A ladle of molten aluminium hangs from this piece, which turns with the wrist shaft. Datum: the shaft's axis and the front face of the spacer ring behind; x points to the ladle, with the ladle level.

- Shaft: 25 mm, ending at 49.5 mm. Its 8 × 7 × 45 key points down, centred at 25. A 33 mm washer, 4 thick, must clamp the holder at 50.
- Ladle lug: flat underside 23 mm above the axis, on 2 mm insulating washers. Two M10 bolts come down at x = 22 and 46, 38 mm forward, and reach 15 mm below the washers.
- A fixed housing, 92 mm across, ends 3 mm behind the datum.

The ladle's centre is at x = 124, 72 below the axis and 87 forward. Its spout crosses in front of the shaft's end, 61 mm from the datum. Full, it weighs about 9 kg; jammed, it takes 230 N m. Hot and splashed; ladles are changed often. One per robot, 300 a year.

With ladle changes in mind, the bolts go in from above, and the insulating washers set the top face at 21 mm. A jam pushes the ladle with 230 N m / 143 mm = 1.6 kN. Pushed up, the ladle tips about the inner bolt with some 216 N m, and over the 24 mm between bolts that pulls the outer one with 9 kN. The ladle's centre also lies 49 mm in front of the bolts, which adds some 3 kN to each. M10 threads 17 mm deep in mild steel hold it, and a heavy block spreads the heat.

I mill it from flat bar; a casting would need the same faces, bore and threads cut.

The hub is 46 mm across. Beyond it an arm reaches to x = 56, 10 mm past the outer bolt, and tapers to 24 mm high because the load falls off there. This arm is 38 mm wide, with the bolts near its middle. The inner bolt's hole passes about 5 mm from the bore. A 36 mm recess, 6 deep, takes the end washer below the front face. The keyway is broached downward, away from the bolts.

The part in CadQuery (millimetres):

```python
"""Ladle holder. X points to the ladle, Y up and Z forward along the shaft; the brief's datum, the spacer ring's front face, lies at z = 120 (HOLDER_BACK)."""

import math
import cadquery as cq

PITCH = {3: 0.5, 4: 0.7, 5: 0.8, 6: 1, 8: 1.25, 10: 1.5, 12: 1.75, 16: 2}
LEAD_IN = 0.5  # chamfer on shafts, spigots and seats
SLIP = 0.04  # clearance, added to the keyway's width

KEY = (8, 7, 32, 4)
BEARING = (25, 52, 15)  # 6205
HUB_LONG = 23
KEYWAY_W, KEYWAY_TO = KEY[0] + SLIP, 15.8  # all keys of the chain drive point down when the ladle is level
FOREARM_CHAIN = 72
SHAFT_D = 25
RING_L = 10
WRIST_FRONT_BEARING = FOREARM_CHAIN + HUB_LONG
HOLDER_BACK = WRIST_FRONT_BEARING + BEARING[2] + RING_L
HOLDER_HUB_D, HOLDER_HUB_TOP, HOLDER_FRONT, HOLDER_TOP, HOLDER_L, HOLDER_TIP, HOLDER_SINK = 46, 138, 176, 21, 56, 24, (36, 6)
LUG_SCREW_X = (22, 46)
LUG_SCREW_LEVEL = 158
LUG_SCREW_D, LUG_THREAD_DEPTH = 10, 17
HOLDER_FLOOR = HOLDER_FRONT - HOLDER_SINK[1]

r = HOLDER_HUB_D / 2
corner_x = math.sqrt(r**2 - HOLDER_TOP**2)

lug = (
    cq.Workplane("XY", origin=(0, 0, HOLDER_HUB_TOP))
    .moveTo(-corner_x, HOLDER_TOP)
    .threePointArc((-r, 0), (0, -r))
    .lineTo(12, -r)
    .lineTo(HOLDER_L, HOLDER_TOP - HOLDER_TIP)
    .lineTo(HOLDER_L, HOLDER_TOP)
    .close()
    .extrude(HOLDER_FRONT - HOLDER_HUB_TOP)
)

hub = (
    cq.Workplane("XY", origin=(0, 0, HOLDER_BACK))
    .moveTo(-corner_x, HOLDER_TOP)
    .threePointArc((0, -r), (corner_x, HOLDER_TOP))
    .close()
    .extrude(HOLDER_HUB_TOP - HOLDER_BACK)
)

# A stepped bore along Z, with its lead-ins.
shaft_r, sink_r = SHAFT_D / 2, HOLDER_SINK[0] / 2
bore = (
    cq.Workplane("XZ")
    .polyline([
        (0, HOLDER_BACK),
        (shaft_r + LEAD_IN, HOLDER_BACK),
        (shaft_r, HOLDER_BACK + LEAD_IN),
        (shaft_r, HOLDER_FLOOR - LEAD_IN),
        (shaft_r + LEAD_IN, HOLDER_FLOOR),
        (sink_r, HOLDER_FLOOR),
        (sink_r, HOLDER_FRONT - LEAD_IN),
        (sink_r + LEAD_IN, HOLDER_FRONT),
        (0, HOLDER_FRONT),
    ])
    .close()
    .revolve(360, (0, 0, 0), (0, 1, 0))
)

keyway = (
    cq.Workplane("XY", origin=(0, 0, HOLDER_BACK))
    .center(0, -KEYWAY_TO / 2)
    .rect(KEYWAY_W, KEYWAY_TO)
    .extrude(HOLDER_FRONT - HOLDER_BACK)
)

lead = PITCH[LUG_SCREW_D]
screws = cq.Workplane("XZ", origin=(0, HOLDER_TOP, 0)).pushPoints([(x, LUG_SCREW_LEVEL) for x in LUG_SCREW_X])
threads = screws.circle(LUG_SCREW_D / 2).extrude(LUG_THREAD_DEPTH)
drilled = screws.circle((LUG_SCREW_D - lead) / 2).extrude(LUG_THREAD_DEPTH + 3 * lead)

result = lug.union(hub).cut(bore).cut(keyway).cut(threads).cut(drilled)
```
